Behind an upright aluminium post on an X-ray tube's arm sits a gearmotor, which must be hidden from patients and kept clean with disinfectant wipes. The datum is the motor's axis at the post's front face. The post is 200 mm wide and 25 mm thick, with a half-round top of 100 mm radius about the axis and a foot that stands on a flat arm 196 mm below it. The motor is 80 mm across and ends 120 mm behind the datum. M4 threads lie in both side edges of the post, 30 and 155 mm below the axis and 12.5 mm back. A 9 mm cable enters from the right, 110 mm below the axis and 70 mm back. On the left a column leaves 110 mm from the axis. We build 400 a year.

This is a deep shell that people see and touch, so it is injection moulded in flame-retardant PC-ABS with 3 mm walls and rounded rear edges that wipe clean. It slips over the post from behind. Front and bottom stay open, because post and arm close them. The bottom edge runs level, 0.3 mm above the arm. Drafted like the sides, it would rise by 2.3 mm at the rear, and the slit would collect dirt. It needs no draft, because the plastic shrinks away from the mould there.

The shell is 130 mm deep, which leaves 7 mm behind the motor. It draws in by 1 degree to leave the mould. That sets the fit: the opening starts 0.5 mm clear of the post on each side, and over the post's 25 mm the draft uses up 0.44 mm, so the cover is snug at the post's rear edge. At 103.5 mm from the axis it clears the column, screw heads included.

Four M4 screws go in from the sides. Their holes, and the 26 mm opening for the cable, lie across the draw and need slides in the mould. The cable fills only 9 mm of its opening. Through the other 17 mm, liquid from the wipes could reach the motor, so a rubber grommet closes them. It is for a 26 mm hole in a 3 mm wall, with a 9 mm bore and a slit to go round the cable. The slit is turned down.

CAD program (build123d, mm):

```python
"""Post cover. The origin is the motor's axis at the post's front face; x runs right, y up and z to the front."""

import math
from build123d import *

def grid(xs, ys, zs):
    xs, ys, zs = (v if isinstance(v, (tuple, list)) else (v,) for v in (xs, ys, zs))
    return [(x, y, z) for x in xs for y in ys for z in zs]


def frame(origin, z, x=None):
    return Plane(origin, x_dir=x or (RIGHT if abs(z[0]) < 0.9 else BACK), z_dir=z).location


RIGHT = (1, 0, 0)
BACK = (0, 1, 0)
FRONT = (0, -1, 0)
CUT = Mode.SUBTRACT
CLEAR = {3: 3.4, 4: 4.5, 5: 5.5, 6: 6.6, 8: 9, 10: 11, 12: 13.5, 16: 17.5}  # ISO 273, medium
WALL = 3
DRAFT = 1
POST_W, POST_T, POST_PLAY, POST_COVER_D = 200, 25, 0.5, 130
PIVOT_AT = frame((262, -62, 196), FRONT)  # the datum's place on the arm; only its height of 196 above the arm is used here
POST_COVER_SCREWS_Y = (-155, -30)
ARM_GAP = 0.3  # from the arm up to the cover's bottom edge


def shape(corners):
    """A face through corners (u, v) or (u, v, radius)."""
    marks, edges = [], []
    for k, corner in enumerate(corners):
        here = Vector(*corner[:2])
        a, b = ((Vector(*corners[(k + s) % len(corners)][:2]) - here).normalized() for s in (-1, 1))
        r, half = corner[2] if len(corner) > 2 else 0, math.radians(a.get_angle(b)) / 2
        marks.append([here + a * (r / math.tan(half)), here + (a + b).normalized() * (r / math.sin(half) - r), here + b * (r / math.tan(half))] if r else [here])
    for mark, after in zip(marks, marks[1:] + marks[:1]):
        if len(mark) == 3:
            edges.append(Edge.make_three_point_arc(*mark))
        if (after[0] - mark[-1]).length > 1e-6:
            edges.append(Edge.make_line(mark[-1], after[0]))
    return Face(Wire(edges))


def both_sides(half):
    """Corners of the +u half, and their mirror image."""
    return half + [(-c[0], *c[1:]) for c in reversed(half)]


def laid(sketch, axis, at):
    """A sketch set square to an axis; its u, v are y, z for X; x, z for Y; x, y for Z."""
    return sketch.moved({"X": Plane.YZ.offset(at), "Y": Plane.XZ.offset(-at), "Z": Plane.XY.offset(at)}[axis].location)


def drafted(sketch, start, end, mode=Mode.ADD):
    """A moulded body along z, which draws in from start to end."""
    body = Solid.extrude_taper(sketch if sketch.normal_at().Z > 0 else -sketch, (0, 0, abs(end - start)), DRAFT)
    add(Pos(0, 0, start) * (body if body.center().Z * (end - start) > 0 else body.mirror(Plane.XY)), mode=mode)


def turned(profile, places=(Location(),), mode=Mode.ADD):
    """A revolve of corners (radius, z) about the z axis of each place."""
    solid = Solid.revolve(laid(shape(profile), "Y", 0), 360, Axis.Z)
    add([solid.moved(place) for place in places], mode=mode)


def barrel(d, z0, z1, bore=0, edge=0):
    """The profile of a cylinder or tube, with chamfered outer edges."""
    outer = [(d / 2 - edge, z0), (d / 2, z0 + edge), (d / 2, z1 - edge), (d / 2 - edge, z1)] if edge else [(d / 2, z0), (d / 2, z1)]
    return [(bore / 2, z0), *outer, (bore / 2, z1)]


HOLE_TABLE = []  # kind, mouth, the way its face looks, size and depth of every hole


def hole_feature(kind, points, out, size, depth, profile):
    HOLE_TABLE.extend((kind, Vector(*p), Vector(*out), size, depth) for p in points)
    turned(profile, [frame(p, out) for p in points], CUT)


def holes(points, out, d, depth):
    """Holes into a face that looks toward out."""
    hole_feature("plain", points, out, d, depth, barrel(d, -depth, 0))


def moulding(bodies):
    """A shell between its outside and its hollow."""
    outside, hollow = bodies
    add(outside)
    add(hollow, mode=CUT)


def post_outline(more=0, lower=0):
    half, foot = POST_W / 2 + more, -PIVOT_AT.position.Z - lower
    return shape(both_sides([(half, foot), (half, half, half)]))


def post_cover_bodies():
    with BuildPart() as outside:
        drafted(post_outline(POST_PLAY + WALL, 5), 0, -POST_COVER_D)
        fillet(outside.edges().group_by(Axis.Z)[0].sort_by(Axis.Y)[1:], 12)
        split(bisect_by=Plane.ZX.offset(ARM_GAP - PIVOT_AT.position.Z))  # trims the bottom edge level, without draft
    with BuildPart() as hollow:
        drafted(post_outline(POST_PLAY, 5), 0, WALL - POST_COVER_D)
        fillet(hollow.edges().group_by(Axis.Z)[0].sort_by(Axis.Y)[1:], 12 - WALL)
    return outside.part, hollow.part


with BuildPart() as cover:
    moulding(post_cover_bodies())
    for s in (-1, 1):
        holes(grid(s * (POST_W / 2 + 4), POST_COVER_SCREWS_Y, -POST_T / 2), (s, 0, 0), CLEAR[4], 6)
    holes([(POST_W / 2 + 4, -110, -70)], RIGHT, 26, 6)  # cable way, closed by a slit rubber grommet with a bore of 9

result = cover.part
```
